- Lower half of a drone's slide-in battery case; a flat lid is cemented on top.
- Datum: front end, centre line, at the lid joint. Distances run back and down.
- Pouch cell, 30 × 50 × 8 mm, from 6.5 to 56.5 mm back, with a 3 mm foam pad over it. It must be enclosed on all sides.
- Protection board, 28 × 8.4 × 0.8 mm, upright across the front, its face 2.25 mm back. Two sprung contacts, 4.4 mm wide, press on it 7 mm either side of centre, 4.9 mm down, with 1.8 N each.
- Charge board, 24 × 11.5 × 0.8 mm, upright along the case, 58 to 82 mm back, 13 mm off centre. It gives off (5 − 3.7 V) × 0.5 A = 0.65 W, and 1 W with a flat cell at 3 V.
- The craft's side rails are 32.9 mm apart and its bottom rails 11.0 mm down, as far as 48 mm back. Behind that the case continues the body: 44 mm wide, 16.2 mm deep, up to 90 mm back.
- The lid's latch, 9 mm wide and 2 mm thick, starts 66 mm back and dips 2.1 mm at the tail.

Two shapes meet here: a narrow tongue that slides between the rails, and a wide head that finishes the body. Both are one ABS moulding with 0.9 mm walls. The tongue is 32.5 mm wide, with 5 mm corners and a 1.4 mm chamfer underneath, so that it finds the rails.

A wall stands at each end of the cell, notched only for leads. Both run from side to side. The rear one stands where the case has already widened into the head, 42 mm wide inside: a wall only as wide as the cell, 30 mm, would leave a gap of 6 mm at each side, open to the vented head. So it is drawn as wide as the head, 44 mm, and runs into both its sides; the cell is enclosed on all sides. The floor lies 10 mm under the lid, so the 3 mm pad is squeezed to 2 mm and holds the 8 mm cell.

Ribs back the protection board against the contacts, which reach it through two notches in the front wall. Two slotted posts hold the charge board by its ends.

Heat from the charger leaves by 15 slots, all in the head and none beside the cell. A notch in the tail frees the latch; its floor stops the tongue after 2.2 mm, before it is overbent. A rib carries the latch's root.

The model, in CadQuery:

```python
"""Battery tray. Closed round the cell, with a wall across each end of it; only the head behind that has vents, for the charger.

Drawn where it sits in the craft: x runs to the craft's left, y back, z up. The brief's datum is at x = 0, y = -11, z = 23.48.
"""

import math
import cadquery as cq

WALL = 0.9
DRAFT = 0.7
PLAY = 0.2
BOARD = 0.8  # thickness of the circuit boards
VENT, VENTS, OUTER_VENTS = 3.1, [-8.6, -4.3, 0, 4.3, 8.6], (12.9, 17.2)
PACK_HEAD = [(38.3, 21.8, 7.4, 6), (48, 21.8, 7.8, 6), (58, 21.8, 8.4, 6), (67, 21.7, 9.3, 6), (73, 21.5, 10.6, 5.5), (77, 21, 12.6, 5)]  # y, half width, bottom, fullness
CHARGE_HOLES = [(12.1, -3), (-12.1, -3)]
PACK_FRONT, PACK_HALF, PACK_BOTTOM, PACK_TOP, LID = -11, 16.25, 12.6, 24.4, 0.92
PACK_RIM, PACK_FLOOR = PACK_TOP - LID, PACK_BOTTOM + WALL
PACK_CORNER = 5
PACK_CHAMFER = 1.4
CELL, CELL_Y = (30, 50, 8), 20.5
PACK_BOARD = (28, 8.4)
SOLDER_ROOM = 1.35
CHARGER = (24, 11.5)
CHARGER_AT = (13.3, 59.2)
HEAD_VENTS, LID_VENTS = [(49, 59.5), (61.5, 72)], [-17.2, -12.9, -8.6]  # behind the cell's rear wall; the lid's lie away from the charge board
LATCH_ROOT = 55
LATCH_HALF = 4.5
LATCH_THICK = 2
CONTACT_X = 7
CONTACT_WIDE = 4.4
CONTACT_Z = 18.6
PACK_BOARD_Y, PACK_BOARD_Z = PACK_FRONT + WALL + SOLDER_ROOM, PACK_FLOOR + PACK_BOARD[1] / 2 + 0.6


def lean(height, angle=DRAFT):
    return abs(height) * math.tan(math.radians(angle))


def block(x0, x1, y0, y1, root, tip, inset):
    """A block whose sides have moved in by inset at its tip."""
    wide, long = x1 - x0, y1 - y0
    return (
        cq.Workplane("XY", origin=((x0 + x1) / 2, (y0 + y1) / 2, root))
        .rect(wide, long)
        .workplane(offset=tip - root)
        .rect(wide - 2 * inset, long - 2 * inset)
        .loft(ruled=True)
    )


def rib(x0, x1, y0, y1, root, tip, draft=DRAFT):
    return block(x0, x1, y0, y1, root, tip, lean(tip - root, draft))


def last_up_to(values, at):
    """The index of the last of the rising values that is not above a given one."""
    return sum(value <= at for value in values) - 1


def between(rows, at):
    """The row at a place along the first column, on curves that never overshoot."""
    rates = [[(v - u) / (b[0] - a[0]) for u, v in zip(a, b)] for a, b in zip(rows, rows[1:])]
    slopes = [rates[0], *([2 * p * q / (p + q) if p * q > 0 else 0 for p, q in zip(a, b)] for a, b in zip(rates, rates[1:])), rates[-1]]
    k = min(max(last_up_to([r[0] for r in rows], at), 0), len(rows) - 2)
    h = rows[k + 1][0] - rows[k][0]
    t = (at - rows[k][0]) / h
    return [(1 + 2 * t) * (1 - t) ** 2 * a + t * (1 - t) ** 2 * h * p + t * t * (3 - 2 * t) * b + t * t * (t - 1) * h * q
            for a, b, p, q in zip(rows[k], rows[k + 1], slopes[k], slopes[k + 1])]


def spread(start, end, count):
    return [start + (end - start) * k / (count - 1) for k in range(count)]


def arch(y, half, base, crown, fullness, draft=1.5):
    """Half a rounded section across the body, closed along its base."""
    high, steps = crown - base, 16
    angles = spread(0, math.pi, 801)
    rises = [0, *(math.sin(t) ** (2 / fullness) for t in angles[1:-1]), 0]
    fine = [cq.Vector((half - lean(high, draft) * r) * math.copysign(abs(math.cos(t)) ** (2 / fullness), math.cos(t)), y, base + high * r) for t, r in zip(angles, rises)]
    run = [0]
    for a, b in zip(fine, fine[1:]):
        run.append(run[-1] + (b - a).Length)
    spots = [(last_up_to(run, s), s) for s in spread(0, run[-1], steps + 1)[1:-1]]
    points = [fine[0], *(fine[i] + (fine[i + 1] - fine[i]) * ((s - run[i]) / (run[i + 1] - run[i])) for i, s in spots), fine[-1]]
    ways = [cq.Vector(-lean(high, draft), 0, way * high).normalized() * (run[-1] / steps) for way in (1, -1)]
    curve = cq.Edge.makeSpline(points, tangents=ways, parameters=list(range(steps + 1)), scale=False)
    return cq.Wire.assembleEdges([curve, cq.Edge.makeLine(fine[-1], fine[0])])


def fuller(fullness, inset):
    """An inner section is fuller than the outer one, so that the wall stays even round the shoulders."""
    return fullness + inset * fullness ** 3 / 450


def plan(z, inset):
    """The tongue's outline at a height, round at the nose."""
    rear = PACK_HEAD[0][0] + 6
    return (
        cq.Sketch()
        .rect(2 * (PACK_HALF - inset), rear - PACK_FRONT - 2 * inset)
        .vertices("<Y")
        .fillet(PACK_CORNER - inset)
        .moved(cq.Location(cq.Vector(0, (PACK_FRONT + rear) / 2, z)))
    )


def pack_skin(inset=0.0):
    top = PACK_RIM + inset
    rows = [between(PACK_HEAD, y) for y in spread(PACK_HEAD[0][0] - 1, PACK_HEAD[-1][0] + 0.5, 9)]
    head = cq.Solid.makeLoft([arch(y, half - inset * 1.04, top, bottom + inset * 1.12, fuller(n, inset), 2) for y, half, bottom, n in rows])
    ends = rib(-30 + inset, 30 - inset, PACK_HEAD[0][0] + inset, PACK_HEAD[-1][0] - inset, top + 1, 5, 1)
    side, chamfer = inset + lean(top - PACK_BOTTOM), PACK_CHAMFER - 0.6 * inset
    tongue = (
        cq.Workplane("XY")
        .placeSketch(
            plan(top, inset),
            plan(PACK_BOTTOM + inset + chamfer, side),
            plan(PACK_BOTTOM + inset, side + chamfer),
        )
        .loft(ruled=True)
    )
    return cq.Workplane(obj=head).intersect(ends).union(tongue)


def contact_windows():
    """A notch in the pack's front wall for each contact."""
    x, half, z = CONTACT_X, CONTACT_WIDE / 2 + 0.6, CONTACT_Z - 3.2
    return (
        cq.Workplane("XZ", origin=(0, PACK_FRONT + WALL + 0.3, 0))
        .polyline([(x - half, z), (x + half, z), (x + half + 0.15, 26), (x - half - 0.15, 26)])
        .close()
        .extrude(WALL + 1.3)
        .mirror("YZ", union=True)
    )


def latch_notch():
    """Its floor stops the latch before that is overbent."""
    y, z = PACK_HEAD[-1][0] - 2, PACK_TOP - LATCH_THICK - 2.2
    return cq.Workplane("XY", origin=(0, y, z)).box(2 * (LATCH_HALF + 0.3), 82 - y, 26 - z, centered=(True, False, False))


def notch(x, half, z):  # for leads
    return rib(x - half, x + half, PACK_FRONT, LATCH_ROOT, PACK_RIM + 0.1, z)


front, rear, board_back = CELL_Y - CELL[1] / 2 - PLAY, CELL_Y + CELL[1] / 2 + PLAY, PACK_BOARD_Y + BOARD + 0.05
(x, y), reach, sill = CHARGER_AT, CHARGER[0] / 2 + 0.1, PACK_RIM - 0.1 - CHARGER[1]

tray = pack_skin().cut(pack_skin(WALL))

front_wall = rib(-17, 17, front - 1.15, front, PACK_FLOOR - 0.4, PACK_RIM, 0.55).cut(notch(0, 3.2, PACK_BOARD_Z - 1.4))
for hole in CHARGE_HOLES:
    front_wall = front_wall.cut(notch(hole[0], 0.8, PACK_RIM - 2.8))
rear_wall = rib(-22, 22, rear, rear + 1.25, 7, PACK_RIM, 0.55).cut(notch(x - 4, 2.2, PACK_RIM - 1.8))

# The protection board stands in the nose's round corners, on two rests, and two ribs back it against the contacts
board_ribs = (
    rib(12, 13.1, board_back, front - 0.5, PACK_FLOOR - 0.4, PACK_BOARD_Z + 1.2, 0.55)
    .union(rib(10.5, 11.6, PACK_FRONT + 0.5, board_back, PACK_FLOOR - 0.4, PACK_FLOOR + 0.55))
    .mirror("YZ", union=True)
)
latch_rib = rib(-0.6, 0.6, rear + 0.6, LATCH_ROOT, 7, PACK_TOP - LATCH_THICK, 0.55)  # carries the latch's root
inside = front_wall.union(rear_wall).union(board_ribs).union(latch_rib)

slot = block(x - BOARD - 0.1, x + 0.1, y - reach, y + reach, sill, PACK_RIM, -0.12)  # for the charge board
for start in (y + reach - 1.1, y - reach - 1.2):
    inside = inside.union(rib(x - BOARD - 1.25, x + 1.25, start, start + 2.3, 7, sill + 4.5, 0.55).cut(slot))

tray = tray.union(inside.intersect(pack_skin(WALL / 2)))
tray = tray.cut(contact_windows()).cut(latch_notch())

for start, end in HEAD_VENTS:
    places = [(across, 0) for across in (*LID_VENTS[:2], *VENTS, OUTER_VENTS[1]) if across or start > LATCH_ROOT]
    vents = (
        cq.Workplane("XY", origin=(0, (start + end) / 2, 5))
        .pushPoints(places)
        .box(VENT, end - start, 9, centered=(True, True, False))
        .edges("|Z")
        .fillet(1.5)
    )
    tray = tray.cut(vents)

result = tray
```
